Four swinging arms carry the wheels of a factory vehicle, and each needs a hub to turn on its 16 mm pin; that makes 96 hubs a year. Flanged plain bushes, 18 mm outside with flanges 1 mm thick, press into the hub's ends; on two of the arms, one of them sits in the arm plate instead, on the same pin. Not counting that plate, there are 97 mm between the frame's lugs for the hub and two flanges, and about 1 mm of end play is wanted. A 15 mm castor plate is welded along one side of the hub, its top 12.5 mm above the pin's axis, and an arm plate is welded to the hub as well. Between arm and castor plate the hub passes a twist of about 245 N m, and the pin carries up to 4.4 kN. The hub only swings a few degrees.

Two plates have to be welded to this hub, so flat sides are worth more than a round outside. It is 25 mm square S355 bar, sawn to 94 mm. With two 1 mm flanges that fills 96 of the 97 mm and leaves 1 mm of play.

The 25 mm square puts its top face 12.5 above the axis, flush with the castor plate, which butts squarely against the side.

An 18 mm bore runs right through. The thinnest wall is 3.5 mm, and as a closed tube it carries the twist at about 245,000 / (2 x 440 x 3.5) = 80 MPa, well within S355.

The bore is drilled and reamed after welding, since weld heat would pull a finished bush seat out of round. A 0.5 mm chamfer at both mouths starts the bushes.

The part in CadQuery (millimetres):

```python
"""Pivot boss."""

import cadquery as cq

LEAD_IN = 0.5
PIVOT_BUSH_D = 18
BOSS = 25
BOSS_L = 94

boss = (
    cq.Workplane("XY")
    .box(BOSS, BOSS, BOSS_L, centered=(True, True, False))
    .faces(">Z")
    .workplane()
    .hole(PIVOT_BUSH_D)
)

# A chamfer at each mouth of the bore.
boss = boss.edges("%CIRCLE").chamfer(LEAD_IN)

result = boss
```
